A press brake's control panel hangs from a swivelling arm on top of a steel tube, 114.3 outside and 102.3 inside. Design the piece that closes the tube's top and carries the arm's swivel joint. The joint has a foot 160 square and 15 thick, with four 11 mm holes at 130 x 130 about the tube's axis and a central bore of 60 for the cables, which run down into the tube. Arm, panel and a pull by the operator together tilt the joint with up to 1,000 Nm, in any direction. We make 20 machines a year.

At worst the arm points along a diagonal, and one screw takes 1,000 Nm / 0.184 m = 5.4 kN. An M10 carries that easily, so the plate's bending decides the thickness.

The screws sit 92 mm from the axis and the tube's wall ends at 57, so each corner bends over 35 mm. Across the 112 mm of plate beside the tube, 15 mm of S235 sees 5,400 × 35 / (112 × 15² / 6) = 45 N/mm². The same 15 mm gives the M10 threads their length, so no nuts are needed under the plate.

The outline is 160 square like the joint's foot, with corners of 10 mm and a 60 mm hole for the cables. It is laser-cut, tapped and welded onto the tube.

The model, in OpenSCAD:

```openscad
// Pedestal head.

$fn = 96;

eps = 0.01;

PEDESTAL_PLATE_T = 15;
PEDESTAL_PLATE_W = 160;
PEDESTAL_PLATE_R = 10;
PEDESTAL_BORE = 60;
PEDESTAL_SCREW = 10;  // tapped holes are drawn at their major diameter
PEDESTAL_SCREWS = [for (x = [-65, 65], y = [-65, 65]) [x, y]];

// Holes through the plate.
module drill(points, diameter) {
    for (point = points)
        translate([point[0], point[1], -eps])
            cylinder(d = diameter, h = PEDESTAL_PLATE_T + 2 * eps);
}

module pedestal_plate() {
    difference() {
        linear_extrude(PEDESTAL_PLATE_T)
            offset(r = PEDESTAL_PLATE_R)
                square(PEDESTAL_PLATE_W - 2 * PEDESTAL_PLATE_R, center = true);
        drill([[0, 0]], PEDESTAL_BORE);
        drill(PEDESTAL_SCREWS, PEDESTAL_SCREW);
    }
}

pedestal_plate();
```
